Under a drone, one rail in front and one behind tie the left and right legs together and carry a 20 kg tank module between them. Measure from the rail's middle, and from the upright plane of the collar ears that it is screwed against. At each end two M4 screws pass through it into a collar: one 154.0 mm out and 4.7 mm up, the other 157.5 mm out and 4.7 mm down. The legs lean outward 20°. Each collar's 34 mm ring has its axis 25 mm outboard of the screws and stands 10 mm proud of the ear plane. A blend of 3.2 mm radius fills the corner between ring and ear.

The tank's bracket sits on top with M4 bolts 46 mm either side of the middle, 15 mm out from the ear plane, on the side away from the legs. A landing at 3 g puts 147 N on each bolt. The rail lives outdoors; build 200 a year.

With the ends taken as free to turn, 147 N acting 110 mm from the collar screws gives 16 N m. The middle is a flat strip, 20 mm wide and 5 mm thick. Across a 4.5 mm bolt hole that means about 250 MPa, too near the yield of 6061, so I use 7075-T6.

The ends need height, not width, because two screws sit one above the other. Each end therefore flares into a block 20 mm tall that leans with its leg. The two screws, 10 mm apart, also keep the end from turning, which makes the real stress lower. The block stops 18 mm from the leg's axis. The blend between ring and ear ends 17.4 mm from that axis, so the block clears it by 0.6 mm.

Strip and blocks share one outline, so the rail is milled on its side from flat bar. The bracket's holes are drilled in a jig, and the rail is anodised black.

The part in build123d (millimetres):

```python
"""Upper rail."""

import math
from build123d import *

UP = (0, 0, 1)
AFT = (0, 1, 0)
UNDER = (Align.CENTER, Align.CENTER, Align.MAX)
BOTH = (-1, 1)


def sin(degrees):
    return math.sin(math.radians(degrees))


def cos(degrees):
    return math.cos(math.radians(degrees))


def tan(degrees):
    return math.tan(math.radians(degrees))


CLEAR = {3: 3.4, 4: 4.5, 5: 5.5, 6: 6.6}
ARM_Z = 715
HUB_H = 60
PLATE_T = 3
FLOOR_Z = ARM_Z - HUB_H / 2
BELLY_Z = FLOOR_Z - PLATE_T
TRACK = 748
SKID_Z = 21
LEG_Y = 112
SPLAY = 20
LEG_TOP_X = TRACK / 2 - (BELLY_Z - SKID_Z) * tan(SPLAY)
LEG_SIDES = [-1, 1, 1, -1]  # right front, right rear, left front, left rear
LEG_SEATS = [Rot(0, 0, turn) * Pos(LEG_TOP_X, s * LEG_Y, BELLY_Z) for turn, s in zip((0, 0, 180, 180), LEG_SIDES)]
LEGS = [seat * Rot(0, -SPLAY, 0) for seat in LEG_SEATS]
UPPER_AT = 134
COLLAR_L, EAR_L, EAR_W, PINCH_X, PINCH_Z = 20, 31, 14, -25, 5
RAIL_W, RAIL_T, RAIL_FLARE, RAIL_END = 20, 5, 126, -18
RAIL_Y = LEG_Y + EAR_W / 2
BRACKET_SCREWS = [(s * 46, 134) for s in BOTH]


def facing(point, way):
    """A place on a face, its +Z looking out of the material."""
    return Plane(point, z_dir=way).location


def flat(points, z, way=UP):
    return [facing((x, y, z), way) for x, y in points]


def drill(places, d, depth):
    with Locations(*places):
        Cylinder(d / 2, depth, align=UNDER, mode=Mode.SUBTRACT)


def outline(points, plane=Plane.XY):
    """A face within corners (x, y) or (x, y, radius)."""
    with BuildSketch() as sketch:
        Polygon(*[p[:2] for p in points], align=None)
        for p in points:
            if len(p) > 2:
                fillet(sketch.vertices().sort_by_distance((p[0], p[1], 0))[0], p[2])
    face = sketch.sketch.face()
    return plane * (face if face.normal_at().Z > 0 else -face)


def beside_collar(x, z, origin):
    """A point of a collar's ear, x from the leg's axis and z along the leg, turned into the rail's own x and z; origin is how far out the middle of the two screws lies."""
    return origin + (x - PINCH_X) * cos(SPLAY) - z * sin(SPLAY), (x - PINCH_X) * sin(SPLAY) + z * cos(SPLAY)


RAIL_X = (LEGS[0] * Pos(PINCH_X, 0, -UPPER_AT)).position.X
RAIL_HOLES = [(a * x, z) for a in BOTH for x, z in (beside_collar(PINCH_X, s * PINCH_Z, RAIL_X) for s in BOTH)]
RAIL_SCREWS = [(x, y - RAIL_Y) for x, y in BRACKET_SCREWS]

top, low = COLLAR_L / 2, -COLLAR_L / 2
end = [(RAIL_FLARE, -RAIL_T / 2, 12), (*beside_collar(-EAR_L, low, RAIL_X), 3), (*beside_collar(RAIL_END, low, RAIL_X), 1),
       (*beside_collar(RAIL_END, top, RAIL_X), 1), (*beside_collar(-EAR_L, top, RAIL_X), 3), (RAIL_FLARE, RAIL_T / 2, 12)]
with BuildPart() as rail:
    extrude(outline(end + [(-x, z, r) for x, z, r in end[::-1]], Plane.XZ), -RAIL_W)
    drill([facing((x, RAIL_W, z), AFT) for x, z in RAIL_HOLES], CLEAR[4], RAIL_W)
    drill(flat(RAIL_SCREWS, RAIL_T / 2), CLEAR[4], RAIL_T)

result = rail.part
```
